Levers on this rocking shaft turn the pull of two air cylinders into the lift of a magnet plate. From mid-length, lift levers at ±212 mm each carry 3.9 kN vertically, and drive levers at ±140 mm each take 1.7 kN horizontally. A further pair of levers sits near the middle. All must keep their angles to one another; their hubs are 66 mm across. The shaft swings 59 degrees in self-aligning plain bearings of 17 mm bore and 14 mm width, centred at ±261 mm, in blind housings that end at ±275 mm. It needs about 1 mm of float each way. Two go into each machine, so 100 a year are made.

Lever angles decide the section. On a square bar, a square hole sets each lever without keys or a dividing jig, and welding then fixes it. I take 30 mm square S355. At the drive levers the vertical moment is 3,900 x 49 = 191 N·m and the horizontal one 1,700 x 121 = 206 N·m. Together they give 88 MPa at a corner.

The bar is sawn, and a 16.95 mm journal, 18 mm long, is turned on each end. The bearing's centre lies only 8 mm from the shoulder, so the journal's root sees about 71 MPa.

The shoulders stand 506 mm apart, which leaves 1 mm to each bearing's inner ring, and the journals end 4 mm short of the housing floor. The shaft is straightened after welding, and the bearings accept what bow remains. Zinc protects it.

The model, in CadQuery:

```python
"""Main shaft."""

import cadquery as cq

SHAFT_SQUARE = 30
SHAFT_L = 506
JOURNAL_D, JOURNAL_L, RUN_PLAY = 17, 18, 0.05

result = (
    cq.Workplane("XY")
    .box(SHAFT_SQUARE, SHAFT_SQUARE, SHAFT_L)
    .faces("<Z or >Z")
    .edges()
    .end(2)
    .union(
        cq.Workplane("XY")
        .circle((JOURNAL_D - RUN_PLAY) / 2)
        .extrude(SHAFT_L / 2 + JOURNAL_L, both=True)
        .faces("<Z or >Z")
        .chamfer(1)
    )
)
```
